Each drive wheel of our guided vehicle hangs in a sprung unit that must drop out downward for service. I need the piece that carries this unit under the chassis floor; 100 a year.

Measure x from the axle, y outward from the machine's middle, z from the ground. The floor's underside is at z = 22, with an opening of x ±82, y 215 to 305, a slot of x ±34 running inward from it for the motor, and M6 threads at x ±97, y 213 and 305. Two 16 mm guide posts, threaded M8 in their ends, stand on your piece at x ±60, y 237. Each is pulled up by its spring with at most 264 N.

The wheel is 120 × 40 mm, centred at y 278 and z 60. A 62 mm motor runs inward from it on the same axis. Both move 10 mm up and down with a carrier block, which slides on the two posts; its underside is normally at z = 32 and needs a lower stop. Nothing may hang below z = 12. Stay within x ±125, y 185 to 335.

The springs pull the posts up, so the piece is pressed against the floor. It has to span the opening, and to keep the posts upright, as the wheel stands 41 mm outside them. A flat plate does both. I cut it by laser from 8 mm S235, 220 × 118 mm, and drill and countersink it afterwards.

With a post 22 mm inside the opening's edge, 264 N gives 5.8 N m. Even if the 15 mm strip outside the wheel's slot took all of that, it would see only 36 MPa. The wheel's load also tilts the carrier, and with it each post, by 264 N × 41 mm = 10.8 N m. Beside the slot the plate is 50 mm wide, and sees 20 MPa from that. Even added up, 56 MPa is a quarter of S235's yield strength. The countersinks need the thickness more than the load does: an M8 head goes 4.5 mm deep and leaves 3.5 mm under the post. All heads are flush, so the lowest point is the plate itself at z = 14.

The wheel's slot is 120 × 50 mm. With the wheel fully down, the tyre is 106 mm long at the plate's top, which leaves 7 mm at each end and 5 mm at each side. The lowered motor dips to z = 19, so a notch 68 mm wide runs from the slot to the inner edge. The carrier lands on the plate's top at z = 22, exactly 10 mm down: that is the stop.

CAD program (CadQuery, mm):

```python
"""Drive plate."""

import cadquery as cq

CLEARANCE = {2: 2.4, 2.5: 2.9, 3: 3.4, 4: 4.5, 5: 5.5, 6: 6.6, 8: 9, 10: 11, 12: 13.5}

FLOOR_Z = 30
FLOOR_T = 8
WHEEL = dict(d=120, w=40, y=278)
CARRIER = dict(y0=222, y1=252, posts=60)
DRIVE_PLATE = dict(half=110, y0=200, y1=318, t=8, top=FLOOR_Z - FLOOR_T, motor=(68, 92), screws=[(x, y) for x in (-97, 97) for y in (213, 305)])


def countersunk(body, plane, places, m):
    return body.copyWorkplane(cq.Workplane(plane)).pushPoints(places).cskHole(CLEARANCE[m], 2.24 * m, 90)


p, low = DRIVE_PLATE, DRIVE_PLATE["top"] - DRIVE_PLATE["t"]
guide_posts = [(s * CARRIER["posts"], (CARRIER["y0"] + CARRIER["y1"]) / 2) for s in (-1, 1)]

plate = (
    cq.Workplane("XY", origin=(0, (p["y0"] + p["y1"]) / 2, low))
    .box(2 * p["half"], p["y1"] - p["y0"], p["t"], centered=(True, True, False))
    .edges("|Z")
    .fillet(8)
)
wheel_window = (
    cq.Workplane("XY", origin=(0, WHEEL["y"], low))
    .box(WHEEL["d"], WHEEL["w"] + 10, p["t"], centered=(True, True, False))
    .edges("|Z")
    .fillet(5)
)
motor_slot = cq.Workplane("XY", origin=(0, 0, low)).box(
    p["motor"][0], WHEEL["y"], p["t"], centered=(True, False, False)
)
plate = plate.cut(wheel_window).cut(motor_slot)

# The screw heads sit in the underside
underside = cq.Plane(origin=(0, 0, low), xDir=(-1, 0, 0), normal=(0, 0, -1))
plate = countersunk(plate, underside, guide_posts, 8)
plate = countersunk(plate, underside, p["screws"], 6)

result = plate
```
